A safety laser scanner looks out through a slot round the nose of a picking cart. This piece forms the slot's floor and rear wall and hides the electronics behind. Take the scanner's axis and the nose shell's flat top as datum. That flat is 505 mm wide and reaches 73 mm ahead, rounded to the nose. The scanner's flange, 80 x 80 mm with ears to 104 x 48 mm, ends level with that flat and must stay free, with its screw heads; its window begins 4 mm up and must see at least 220 degrees. Screws reach the chassis through the shell at (±163, 16 ahead) and (±238, 69 behind), size M4. Two M6 screw heads stand at (±52, 45 behind). The load deck begins 67 mm up. Three scanner leads, up to 5 mm thick, pass to the rear. There is no load but its own weight; 300 a year.

Only 4 mm lie between the shell and the scanner's window, so the floor must be thin. In 1.5 mm aluminium sheet it stays 2.5 mm below the window. Laser cutting makes the rounded outline without a tool, and one bend raises the wall. The piece is powder coated black.

The floor is 502 mm wide and follows the nose just inside the edge of the shell's flat top. Its opening for the scanner leaves 1.5 mm all round. Two 13 mm holes clear the M6 heads, and four 4.5 mm holes let the M4 screws clamp tray and shell together.

The wall stands 105 mm behind the scanner's axis. Its ends, 251 mm out, limit the view to 360 - 2 x atan(251/105) = 225 degrees. It is 65 mm high and stops 2 mm below the deck. A 20 mm hole on its centre line takes a snap bush for the three leads.

The model, in OpenSCAD:

```openscad
// Scanner tray. The black floor and back wall of the slot round the nose.
//
// The nose points to -y. The origin lies level with the shell's flat top, 235 mm behind the scanner's axis.
// SHELL_TOP, TRAY_WALL_TOP and TRAY_CABLE_Z are heights above the ground, which is 195 mm below that flat.

$fn = 96;
eps = 0.01;

SIDES = [1, -1];  // +x first
CLEAR_M4 = 4.5;  // ISO 273 medium clearance hole

HALF_WIDTH = 262;  // at the lower edge of the shells
NOSE_TIP = -318;
NOSE_BIG = 350;  // radius of the end
NOSE_SMALL = 120;  // radius of its corners
SHELL_TOP = 195;
SLOT_END_Y = -130;

TRAY_SCREWS = [[163, -251], [238, -166]];  // on the +x side
NOSE_PILLARS = [[52, -190]];
GROMMET_HOLE = 20;
TRAY_T = 1.5;
TRAY_INSET = 11;
TRAY_WALL_TOP = 260;
TRAY_CABLE_Z = 216;
SCANNER_AT = [0, -235];
SCANNER_CASE = 80;
SCANNER_EARS = [104, 48];
SCANNER_R = 8;

wall_y = SLOT_END_Y + TRAY_T / 2;
half = HALF_WIDTH - TRAY_INSET;

// The point of the nose, so far inside the shell, where the outline has turned by angle from the tip.
function on_outline(angle, inset) =
    let (
        joint = asin((HALF_WIDTH - NOSE_SMALL) / (NOSE_BIG - NOSE_SMALL)),
        turn = max(-joint, min(angle, joint)),
        hub = (NOSE_BIG - NOSE_SMALL) * [sin(turn), cos(turn)],
        p = hub + (NOSE_SMALL - inset) * [sin(angle), cos(angle)]
    )
    [p.x, NOSE_TIP + NOSE_BIG - p.y];

function arc(centre, r, start, stop, steps = 24) =
    [for (i = [0 : steps])
        let (a = start + (stop - start) * i / steps)
        centre + r * [cos(a), sin(a)]];

// The nose seen from above, so far inside the shell's lower edge, cut off at end_y.
module plan(inset, end_y) {
    polygon(concat(
        [for (a = [-90 : 0.5 : 90]) on_outline(a, inset)],
        [[HALF_WIDTH - inset, end_y], [inset - HALF_WIDTH, end_y]]
    ));
}

// Holes at each place and at its mirror image across the middle plane.
module holes(places, d) {
    for (p = places, side = SIDES)
        translate([side * p.x, p.y])
            circle(d = d);
}

module rounded_rectangle(size, r) {
    offset(r = r)
        square([size.x - 2 * r, size.y - 2 * r], center = true);
}

// The top of the scanner's case, with an ear at each side.
module scanner_flange(grow) {
    rounded_rectangle([SCANNER_CASE + 2 * grow, SCANNER_CASE + 2 * grow], SCANNER_R + grow);
    rounded_rectangle([SCANNER_EARS.x + 2 * grow, SCANNER_EARS.y + 2 * grow], 4 + grow);
}

// The section of the bent sheet: a strip of the floor, the bend and the back wall.
module bent(start_y, top, thickness, radius) {
    outer = radius + thickness;
    outer_y = wall_y + thickness / 2;
    bend = [outer_y - outer, outer];
    polygon(concat(
        [[start_y, 0]],
        arc(bend, outer, -90, 0),
        [[outer_y, top], [outer_y - thickness, top]],
        arc(bend, radius, 0, -90),
        [[start_y, thickness]]
    ));
}

module floor_sheet() {
    linear_extrude(TRAY_T)
        difference() {
            plan(TRAY_INSET, SLOT_END_Y - 4);
            translate(SCANNER_AT)
                scanner_flange(1.5);
            holes(NOSE_PILLARS, 13);
            holes(TRAY_SCREWS, CLEAR_M4);
        }
}

module back_wall() {
    difference() {
        rotate([90, 0, 90])
            linear_extrude(2 * half, center = true)
                bent(SLOT_END_Y - 5, TRAY_WALL_TOP - SHELL_TOP, TRAY_T, TRAY_T);
        translate([0, wall_y, TRAY_CABLE_Z - SHELL_TOP])
            rotate([90, 0, 0])
                cylinder(d = GROMMET_HOLE, h = TRAY_T + 2 * eps, center = true);
    }
}

union() {
    floor_sheet();
    back_wall();
}
```
